A servo motor's rotor is balanced in two planes by adding putty (2 g/cm³) at both ends of its core. This part holds the putty; 10,000 are needed a year.

- Shaft: 31.96 mm where the part sits, glued.
- At the front it fills the 8 mm between the core and a shaft collar of 37 mm.
- Core: magnets lie on its rim from 46 to 52.4 mm diameter. Magnetic material must not bridge them.
- Stator bore: 54 mm.
- Correction needed: up to 17 g mm in each plane, in any direction.
- Speed 3,800 rpm, temperature up to about 110 °C. The putty must not be thrown out.

Putty stays put at speed if it has a wall outside it, so it goes into blind pockets and not onto a rim. Sixteen pockets, 4.5 mm wide and 6.3 mm deep, lie on a radius of 19.5 mm and hold about 0.1 cm³ each. Filling the eight on one side gives 5.1 × 19.5 × 0.21 g = 21 g mm, more than the 17 required. Each pocket has 1.25 mm of metal inside and outside it.

The disc is 46 mm across and ends where the magnets begin. Plain S235 can therefore be used without drawing their flux aside, and it turns and drills quickly. Thick-walled tube as stock saves most of the boring.

The pockets face away from the core, where they can be filled on the finished rotor. At the front, the shaft's collar laps each pocket by 1.25 mm and leaves 3.25 mm open for the putty.

The part in CadQuery (millimetres):

```python
"""Balance disc. Its pockets face away from the core, and take the balancing putty."""

from math import radians, tan
import cadquery as cq

LEAD_IN = 0.5
CORE_BORE = 32
CORE_FLAT = 23
DISC_D, DISC_T = 2 * CORE_FLAT, 8  # steel, so they stay below the magnets
DISC_HOLE, DISC_HOLE_DEPTH, DISC_HOLE_R, DISC_HOLES = 4.5, 6.3, 19.5, 16  # putty corrects 21 g mm a disc; the core's play and the magnets' scatter make 17 at most


def slope(length, angle):
    return abs(length) * tan(radians(angle))


radius, floor = DISC_HOLE / 2, DISC_T - DISC_HOLE_DEPTH
pocket = (
    cq.Workplane("XZ")
    .polyline([(0, DISC_T), (radius, DISC_T), (radius, floor), (0, floor - slope(radius, 20))])
    .close()
    .revolve(360, (0, 0), (0, 1))
)
pockets = cq.Workplane("XY").polarArray(DISC_HOLE_R, 0, 360, DISC_HOLES).eachpoint(pocket)

disc = (
    cq.Workplane("XY")
    .circle(DISC_D / 2)
    .circle(CORE_BORE / 2)
    .extrude(DISC_T)
    .faces("|Z")
    .edges()
    .chamfer(LEAD_IN)
    .cut(pockets)
)

result = disc
```
